A hand-turned spindle, 7.92 mm across, passes through the 12 mm aluminium cover of a greased gearbox and needs a bearing there that also gives its O-ring, 8.5 mm across, a bore to seal in. Measured outward from the cover's inner face, the reamed 12 mm hole ends at 12 mm, a slotted plywood plate follows to 24 mm with a slot 16 mm wide, and screw heads beside it reach 31.6 mm, over which a lever with a 14 mm knob must swing. The spindle's 19 mm head and a retaining clip are to bear on the part's two ends, an off-centre pin takes 43 N sideways at 22 mm inside the cover, two fixed pins come within 10.5 mm of the axis on the inside, and two parts a year are enough.

With the load hanging 22 mm inside the cover, length matters more than wall. The bush is 35 mm long, so the spindle's 0.08 mm clearance lets the pin move by only about 0.09 mm from its true place. A bush as short as the cover would allow about twice that.

The length also carries the clip and lever outward: the bush ends 34 mm from the inner face, past the screw heads.

It is turned, drilled and reamed from phosphor bronze, which bears a steel spindle without wearing it. The part inside the cover is 12.04 mm across, for a press fit. Beyond it the outside drops to 11.8 mm, so the tail slides through the hole before pressing starts. A 15 mm flange, 1 mm thick, stops it on the inner face and stays inside the two fixed pins. The bore's inner edge has a 0.8 mm chamfer, which leads the O-ring in uncut.

The model, in CadQuery:

```python
"""Release bush. Its axis is z, which points outward; the cover's inner face is at z = 41."""

import cadquery as cq

THICK = 38
PLY = 12
RAIL_REAR = 179
FRAME_REAR = RAIL_REAR - THICK
UPRIGHT_REAR = FRAME_REAR - THICK
BATTEN_REAR = UPRIGHT_REAR - THICK
PLATE_REAR = BATTEN_REAR - PLY
CASE_FRONT = 40.5
GASKET = 0.5
COVER_REAR = CASE_FRONT + GASKET
RELEASE_BORE = 8
BUSH_D = 12
BUSH_REAR = COVER_REAR - 1
BUSH_FRONT = 75
# Half section as (diameter, z)
RELEASE_BUSH = [
    (RELEASE_BORE, BUSH_REAR),
    (BUSH_D + 3, BUSH_REAR),
    (BUSH_D + 3, COVER_REAR),
    (BUSH_D + 0.04, COVER_REAR),
    (BUSH_D + 0.04, PLATE_REAR - 1),
    (BUSH_D - 0.2, PLATE_REAR),
    (BUSH_D - 0.2, BUSH_FRONT),
    (RELEASE_BORE, BUSH_FRONT),
]

piece = (
    cq.Workplane("XZ")
    .polyline([(d / 2, z) for d, z in RELEASE_BUSH])
    .close()
    .revolve(360, (0, 0, 0), (0, 1, 0))
)

# Bore mouths and the outer front edge
piece = piece.faces("<Z").edges(cq.selectors.RadiusNthSelector(0)).chamfer(0.8)
piece = piece.faces(">Z").edges(cq.selectors.RadiusNthSelector(-1)).chamfer(0.5)
piece = piece.faces(">Z").edges(cq.selectors.RadiusNthSelector(0)).chamfer(0.3)

result = piece
```
